Five leads come out of a potted power board, and a snagged lead must not tear at its solder joints. The part is the lid of the board's tray; it takes the pull.

From the tray's centre, the leads rise at these places: one of 9 mm at (40, 0), one of 7 mm at (−38, −25), and three of 6 mm at (−38, −8), (−38, 9) and (−38, 26). We buy cable glands M12 × 1.5 for up to 7 mm, 15 mm across flats, and M16 × 1.5 for up to 10 mm, 20 across flats. Their threads are 8 mm long.

The tray is 120 × 116 mm, with M3 threads at (±25, ±51). Its own mounting screws, with 5.7 mm heads, are driven through the lid at (±50, ±51). The potting is poured after the lid is on. Allow for a pull of 100 N on any lead. It works in seawater at 600 bar. Two a year.

Each gland needs a full thread, so the lid is a 10 mm plate, a little more than the glands' 8 mm. Acetal takes clean threads and doesn't corrode. The outline, the same 120 × 116 mm as the tray, is laser cut, and the holes are drilled and tapped in a jig.

The threads stand straight over the leads' places: one M16 and four M12 × 1.5. The M12 glands are 17 mm apart, so with flats facing there are 2 mm between them.

A window of 44 × 30 mm lies between the two groups. The potting goes in there, and the fitter can watch it rise.

A 100 N pull midway between screws 102 mm apart gives 2,550 N mm. On the 22 mm of width left beside the window and the M16 hole, that is about 7 MPa. Four 3.4 mm holes take the lid's screws, and four of 7 mm let the tray's screws and their heads through.

The part in build123d (millimetres):

```python
"""Power gland plate."""

import math
from collections import namedtuple
from functools import cache
from build123d import *

TRAY = (120, 116, 48)
TRAY_SCREW = (50, 51)
GLAND_PLATE_T, GLAND_PLATE_SCREW, POURING_HOLE = 10, (25, 51), (44, 30, 6)
Gland = namedtuple("Gland", "thread flats height bore")
GLANDS = {"Cable gland": Gland(12, 15, 20, 7), "Large cable gland": Gland(16, 20, 24, 10)}  # bore is the thickest jacket that the gland takes
GLAND_PITCH = 1.5
BOARD_LEADS = {  # x, y, cores, mm2, the jacket's diameter
    "Power board": {"in": (40, 0, 2, 4, 9), "stern": (-38, -25, 2, 2.5, 7), "bow": (-38, -8, 2, 1.5, 6), "computer": (-38, 9, 2, 1.5, 6), "reserve": (-38, 26, 2, 1.5, 6)},
    "Watchdog board": {"in": (44, -27, 2, 1.5, 6), "switch": (44, -9, 3, 0.5, 5), "computer": (44, 8, 3, 0.5, 5), "depth": (44, 25, 3, 0.5, 4), "key": (3, -21, 3, 0.5, 4),
                       "flasher": (-34, 25, 2, 0.5, 4), "beacon": (-34, 9, 2, 0.5, 4), "weight": (-34, -7, 2, 1.5, 5), "float": (-34, -23, 2, 1.5, 5)}}
METRIC = {3: (0.5, 3.4, 5.5, 2.5, 5.7, 2), 4: (0.7, 4.5, 7, 3, 7.6, 2.5), 5: (0.8, 5.5, 8.5, 4, 9.5, 3), 6: (1, 6.6, 10, 5, 10.5, 4), 8: (1.25, 9, 13, 6, 14, 5)}
Z = Vector(0, 0, 1)
SIDES = (1, -1)


def corners(a, b):
    return [(i * a, j * b) for i in SIDES for j in SIDES]


def spot(point, normal=Z):
    """A place on a face; its z points out of the face."""
    return Location(Plane(Vector(point), z_dir=normal))


def spots(points, z, way=1):
    return [spot((x, y, z), Z * way) for x, y in points]


def section(points, edge=0.0):
    """Half section (radius, z) of a round piece; its square outer corners are broken by edge."""
    points, out = [Vector(p) for p in points], []
    sense = sum(a.cross(b).Z for a, b in zip(points, points[1:] + points[:1]))
    for a, b, c in zip(points[-1:] + points, points, points[1:] + points[:1]):
        u, v = (b - a).normalized(), (c - b).normalized()
        out += [b - u * edge, b + v * edge] if edge and b.X > 0 and u.cross(v).Z * math.copysign(1, sense) > 0.9 else [b]
    return Plane.XZ * Face(Wire.make_polygon(out))


Drilled = namedtuple("Drilled", "at d depth blind kind sink pitch", defaults=[False, "plain", 0, 0])


def tapped(places, m, depth, blind=False, pitch=0):
    return [Drilled(at, m, depth, blind, "tapped", 0, pitch or METRIC[m][0]) for at in places]


def clear(places, m, depth, sunk=False):
    return [Drilled(at, METRIC[m][1], depth, False, "plain", 2.24 * m * sunk) for at in places]


def plain(places, d, depth, blind=False, kind="plain"):
    return [Drilled(at, d, depth, blind, kind) for at in places]


def drill(holes, curved=False):
    """Cuts the holes from the piece that is being built; in a doubly curved skin they are spline faces like it."""
    tools = []
    for hole in holes:
        r, bottom = hole.d / 2, hole.depth + (0 if hole.blind else 1)
        points = [(0, 1), (hole.sink / 2 + 1, 1), (r, r - hole.sink / 2)] if hole.sink else [(0, 1), (r, 1)]
        points.append((r, -bottom))
        if hole.blind and hole.kind == "tapped":
            points += [(r := r - hole.pitch / 2, -bottom), (r, -(bottom := bottom + 3 * hole.pitch))]
        points.append((0, -bottom - 0.6 * r * hole.blind))
        tools.append(hole.at * Solid.revolve(section(points), 360, Axis.Z))
    add([tool.transform_geometry(Matrix()) for tool in tools] if curved else tools, mode=Mode.SUBTRACT)


TRAY_WELL = 7


def entries(board):
    """Where each lead passes a board's gland plate, and what holds it there."""
    holder = lambda lead, d: "Key socket" if lead == "key" else next(name for name, gland in GLANDS.items() if d <= gland.bore)
    return [(spot((x, y, GLAND_PLATE_T)), holder(lead, d)) for lead, (x, y, _, _, d) in BOARD_LEADS[board].items()]


def gland_plate_holes(board):
    holes = clear(spots(corners(*GLAND_PLATE_SCREW), GLAND_PLATE_T), 3, GLAND_PLATE_T) + plain(spots(corners(*TRAY_SCREW), GLAND_PLATE_T), TRAY_WELL, GLAND_PLATE_T)
    return holes + [hole for at, holder in entries(board) for hole in tapped([at], GLANDS.get(holder, GLANDS["Cable gland"]).thread, GLAND_PLATE_T, pitch=GLAND_PITCH)]


@cache
def make_gland_plate(board):
    """The tray's lid: its glands take the pull of the leads, and the potting is poured through its window."""
    with BuildPart() as plate:
        with BuildSketch():
            RectangleRounded(*TRAY[:2], 2)
            with Locations((0, POURING_HOLE[1] / 2 - 3)):
                RectangleRounded(*POURING_HOLE, mode=Mode.SUBTRACT)
        extrude(amount=GLAND_PLATE_T)
        drill(gland_plate_holes(board))
    return plate.part


result = make_gland_plate('Power board')
```
